An air hoist has two cylinder barrels, one on each side of a centre block. Each barrel needs a part that holds its inner end to the block.

- Barrel: aluminium, M90 x 1.5 outside. The thread is 20 mm long from the end, and the barrel sits 2 mm deep in the block.
- The barrel must be screwed in until it bottoms, since that sets the squeeze of its face seal.
- Block: 110 mm wide, with six M4 threads, 11 mm deep, on a 100 mm circle.
- Load: 7 bar over the seal's 86 mm outside diameter, when the piston rests on the far lid.
- The barrel must come out again for service.
- 240 a year, two in each hoist.

At 7 bar the barrel is pushed off with 0.7 MPa x π/4 x 86² = 4.1 kN. Six M4 screws share that at about 680 N each, which is light work for them.

A separate threaded ring lets the barrel stay a plain tube. The ring is screwed to the block first, and the barrel is then turned through it until it bottoms, whatever the start of the thread.

The ring is 16 mm long, so all of it engages the 18 mm of barrel thread that stands outside the block. M4 x 25 screws pass through it and take 9 mm of thread in the block. The outside is 110 mm, flush with the block's width. With 4.5 mm holes on the 100 mm circle, 2.75 mm of metal remains both toward the thread and toward the rim.

It is turned and threaded from 6061 tube, drilled on the mill, and powder coated with the thread masked.

CAD program (CadQuery, mm):

```python
"""Barrel collar."""

import cadquery as cq

CLEAR = {3: 3.4, 4: 4.5, 5: 5.5, 6: 6.6, 8: 9, 12: 13.5, 16: 18}  # ISO 273 clearance holes
LEAD_IN = 0.5  # chamfer of bores and shaft ends
BARREL_D = 90
COLLAR_D = 110
COLLAR_T = 16
COLLAR_PCD = 100
COLLAR_SCREWS = 6

hole_d = CLEAR[4]

ring = (
    cq.Workplane("XY")
    .circle(COLLAR_D / 2)
    .circle(BARREL_D / 2)
    .extrude(COLLAR_T)
    .edges("%CIRCLE")
    .chamfer(LEAD_IN)
    .faces(">Z")
    .workplane(origin=(0, 0, COLLAR_T))
    .polarArray(COLLAR_PCD / 2, 90, 360, COLLAR_SCREWS)
    .hole(hole_d)
)

result = ring
```
